Inside a prosthetic knee, a cross pin of 4.96 mm diameter runs up and down between two aluminium walls with a stroke of 26 mm. It is put in through a hole in one wall. Design what closes that hole.

From the knee's middle plane, the wall's inner face is at 18.3 mm and its outer face at about 23.2 mm. The pin's end runs at 18.1 mm, so nothing may stand in past 18.3 mm, and the pin must not find an edge to catch on. Outside, trousers slide over the wall. You may shape the hole as you like, as long as the pin passes through.

The pin only drifts against the wall; there is no steady end load. Sweat and rain reach the outside. The workshop must be able to get the pin out again. 1,000 a year.

It has to come out for service, so it is a screw. The hole must pass a 4.96 mm pin. A standard M6 × 1 thread has a core of about 4.92 mm and would not; M6 × 0.5 leaves about 5.46 mm. The fine pitch also gives more turns in a wall this thin.

A head, 8 mm across and 1.5 mm thick, seats in a counterbore. This fixes the depth: the plug is 4.8 mm long, so with its head at 23.1 mm its tip ends at 18.3 mm, level with the inner wall. The pin slides past it. Outside, the head sits just under the surface and doesn't catch cloth.

A 3 mm hexagon socket, 2.5 mm deep, drives it, with a small drilled space below for broaching chips. A relief groove under the head lets the thread run out, so the head seats fully.

Nothing in the plug's shape keeps it from working loose as the wearer walks, and if it backed out, the pin could drift into the hole and jam the knee. It therefore goes in with medium-strength threadlocker, which the workshop can still break with the 3 mm key. The grade must be one that cures on stainless steel. This also keeps sweat out of the thread, where stainless steel meets aluminium and would corrode it. The drop goes on the plug's thread, not into the hole, where the plug would push it in toward the pin.

The load is slight, so free-cutting stainless 303 is strong enough. It is turned from bar and needs no hardening.

CAD program (CadQuery, mm):

```python
"""Wrist plug, which closes the cross pin's hole. z = 0 is the head's outer face, 23.1 mm from the knee's middle plane; z points out of the knee."""

import math

import cadquery as cq

RELIEF = 0.9  # width of a fine thread's relief groove
INNER_HALF = 18.3
PIN_HEAD_D, PIN_HEAD, PIN_THREAD, PIN_KEY = 8, 1.5, 6, 3
PIN_HEAD_SECTION = [(PIN_THREAD / 2, -PIN_HEAD), (PIN_HEAD_D / 2, -PIN_HEAD), (PIN_HEAD_D / 2, -0.3), (PIN_HEAD_D / 2 - 0.3, 0), (0, 0)]
PIN_RELIEF = (PIN_THREAD / 2 - 0.35, -PIN_HEAD - RELIEF, RELIEF)
PIN_SOCKET_DEPTH = 2.5
PLUG_TOP = 23.1
PLUG_TIP = INNER_HALF - PLUG_TOP
# Fitted with medium-strength threadlocker, put on this thread and not into the hole
WRIST_PLUG_SECTION = [(0, PLUG_TIP), (PIN_THREAD / 2 - 0.35, PLUG_TIP), (PIN_THREAD / 2, PLUG_TIP + 0.35), *PIN_HEAD_SECTION]


def figure(corners, plane="XZ"):
    """A closed sketch through corners."""
    return cq.Workplane(plane).polyline(corners).close()


def groove_section(groove, open_to):
    floor, foot, width = groove
    return figure([(floor, foot), (open_to, foot), (open_to, foot + width), (floor, foot + width)])


def hex_socket(key):
    radius = key / 2 / math.cos(math.pi / 6)
    angles = [math.radians(60 * i) for i in range(6)]
    return figure([(radius * math.cos(a), radius * math.sin(a)) for a in angles], "XY")


pin = (
    figure(WRIST_PLUG_SECTION)
    .revolve(360, (0, 0, 0), (0, 1, 0))
    .cut(groove_section(PIN_RELIEF, PIN_HEAD_D).revolve(360, (0, 0, 0), (0, 1, 0)))
    .cut(hex_socket(PIN_KEY).extrude(-PIN_SOCKET_DEPTH))
    .cut(cq.Workplane("XY").circle(PIN_KEY / 2).extrude(-(PIN_SOCKET_DEPTH + 1)))  # chip room
)

result = pin
```
